The upper half of a small gearbox hangs in a cleaning robot and carries the motor and gears of its side brush, 50,000 a year. From the brush's axis, and in depth below the motor's face, it meets: the motor at x 44.7 mm, with a 6.4 mm boss and M2.5 threads 17 mm apart across x; two gears up to 24.7 mm across on 2 mm pins at x 14.7 and 29.7, their upper faces at 6.3 and 2.5 mm; and the brush's own gear, bored 4.5 mm, at 10.6 to 15.6 mm. The lower half closes it at 16 mm and has bosses for ST2.2 screws at (-18, 0) and (54.3, -11.5), which end at 2 mm, as do chassis posts for ST2.9 screws at (16.7, -19.5) and (60.7, 0); the brush can jam at 0.12 N m.

This piece sets the gears' centres at their upper ends: motor seat, two pin sockets and a stub axle. It is moulded in PBT with 30 % glass, which keeps those distances under a warm motor and in grease.

- **Floor:** 2 mm thick, with the motor's face against one side. Its ears lie on the chassis posts and take the lower half's screws.
- **Wall:** 2 mm thick at its foot, drafted by 1 degree. Inside it is 26 mm wide, so the 24.7 mm gears clear it by 0.65 mm.
- **Pin bosses:** 4.5 mm across, ending 0.1 mm short of each gear, so they also serve as thrust faces. The pins stand in blind holes.
- **Stub axle:** 4.4 mm across and reaching to 15.6 mm, to steady the upper end of the brush gear. It is cored to 2.2 mm as far as 11.6 mm, so that it sinks less in moulding. The last 4 mm is solid, about 4.2 mm thick, and may still sink a little, which only adds to the gear's 0.3 mm of play.

A jam at 0.12 N m puts only 0.12 / 0.048 = 2.5 N sideways on each chassis post.

CAD program (FreeCAD, mm):

```python
"""Side brush case, drawn upside down: z runs down from the motor's face, x from the brush's axis toward the motor."""

import math
import FreeCAD as App
import Part
from FreeCAD import Vector

DRAFT = 0.6
THIN = 2.0  # floor and wall
CLEAR_D = 3.3
SMALL_BOSS_D = 5.2
SMALL_CLEAR_D = 2.5
SIDES = (1, -1)  # of the x axis
PINION, FIRST, SECOND_PINION = (0.5, 12), (0.5, 48), (0.7, 12)
BRUSH_GEAR = (0.7, 30)
GEAR_PIN_D = 2
STAGE_A, STAGE_B, STAGE_C, CASE_TOP = (2.5, 6), (6.3, 10.3), (10.6, 15.6), 16  # heights over the motor's face
BRUSH_MOTOR = (24.4, 18, 6.4, 17)


def polar(angle, r, start=(0, 0)):
    return start[0] + r * math.cos(math.radians(angle)), start[1] + r * math.sin(math.radians(angle))


def centres(a, b):
    return a[0] * (a[1] + b[1]) / 2


BRUSH_SECOND_X = centres(SECOND_PINION, BRUSH_GEAR)
BRUSH_FIRST_X = BRUSH_SECOND_X + centres(PINION, FIRST)
BRUSH_MOTOR_X = BRUSH_FIRST_X + centres(PINION, FIRST)
BRUSH_SCREWS = [(BRUSH_SECOND_X + 2, -19.5), (BRUSH_MOTOR_X + 16, 0)]
BRUSH_BASE_SCREWS = [(-18, 0), (BRUSH_MOTOR_X + 9.6, -11.5)]


def belt(circles, z=0):
    """The outline that a taut band makes round circles (x, y, r), given counter-clockwise."""
    pairs = list(zip(circles, [*circles[1:], circles[0]]))
    normals = [math.degrees(math.atan2(b[1] - a[1], b[0] - a[0]) - math.acos((a[2] - b[2]) / math.dist(a[:2], b[:2]))) for a, b in pairs]
    edges = []
    for k, (a, b) in enumerate(pairs):
        sweep = (normals[k] - normals[k - 1]) % 360
        start, middle, end = [Vector(*polar(angle, a[2], a), z) for angle in (normals[k - 1], normals[k - 1] + sweep / 2, normals[k])]
        edges.append(Part.Arc(start, middle, end).toShape())
        edges.append(Part.LineSegment(end, Vector(*polar(normals[k], b[2], b), z)).toShape())
    return Part.Wire(edges)


def plate(wire, height):
    return Part.Face(wire).extrude(Vector(0, 0, height))


def drafted(d, x, z0, z1):
    """A round boss or hole that narrows toward z1."""
    height = z1 - z0
    return Part.makeCone(d / 2, d / 2 - height * math.tan(math.radians(DRAFT)), height, Vector(x, 0, z0))


def holes(places, d, z0, z1):
    return [Part.makeCylinder(d / 2, z1 - z0, Vector(x, y, z0)) for x, y in places]


def lead_in(x, d, z, size):
    """Chamfer at the mouth of a hole, which runs on from z downward."""
    return Part.makeCone(d / 2 - 0.1, d / 2 + size, size + 0.1, Vector(x, 0, z - size - 0.1))


def ear(place, toward, w):
    return plate(belt([(*place, w / 2), (*toward, w / 2)]), THIN)


def brush_plan(inside, z=0):
    return belt([(0, 0, 15 - inside), (BRUSH_MOTOR_X, -8, 7 - inside), (BRUSH_MOTOR_X, 8, 7 - inside)], z)


BRUSH_PINS = [(BRUSH_SECOND_X, STAGE_B[0] - 0.1), (BRUSH_FIRST_X, STAGE_A[0] - 0.1)]

# A floor with the motor's face on z = 0
ears = [ear(p, (min(p[0], BRUSH_MOTOR_X + 4), p[1] / 2), 7) for p in BRUSH_SCREWS]
ears += [ear(p, (p[0] * 0.8, p[1] * 0.8), SMALL_BOSS_D) for p in BRUSH_BASE_SCREWS]
motor_disc = Part.makeCylinder((BRUSH_MOTOR[0] + 1) / 2, THIN, Vector(BRUSH_MOTOR_X, 0, 0))
floor = plate(brush_plan(0), THIN).multiFuse([motor_disc] + ears).removeSplitter()

# The wall, thinner toward the top on both sides
lean = (CASE_TOP - THIN) * math.tan(math.radians(1))
outer = Part.makeLoft([brush_plan(0, THIN), brush_plan(lean, CASE_TOP)], True, True)
inner = Part.makeLoft([brush_plan(THIN, THIN), brush_plan(THIN - lean, CASE_TOP)], True, True)
wall = outer.cut(inner)

# A boss (x, height) for each gear pin
bosses = [drafted(4.5, x, THIN, z) for x, z in BRUSH_PINS]
bosses.append(drafted(4.4, 0, THIN, STAGE_C[1]))  # stub axle of the brush gear
case = floor.multiFuse([wall] + bosses).removeSplitter()

cuts = [drafted(2.2, 0, 0, STAGE_C[0] + 1)]
for x, z in BRUSH_PINS:
    cuts += holes([(x, 0)], GEAR_PIN_D + 0.03, 0.8, z)
    cuts.append(lead_in(x, GEAR_PIN_D, z, 0.3))
cuts += holes([(BRUSH_MOTOR_X, 0)], BRUSH_MOTOR[2] + 0.1, 0, THIN)
cuts += holes([(BRUSH_MOTOR_X, s * BRUSH_MOTOR[3] / 2) for s in SIDES], 2.8, 0, THIN)
cuts += holes(BRUSH_SCREWS, CLEAR_D, 0, THIN)
cuts += holes(BRUSH_BASE_SCREWS, SMALL_CLEAR_D, 0, THIN)
for tool in cuts:
    case = case.cut(tool)

result = case.removeSplitter()
Part.show(result)
```
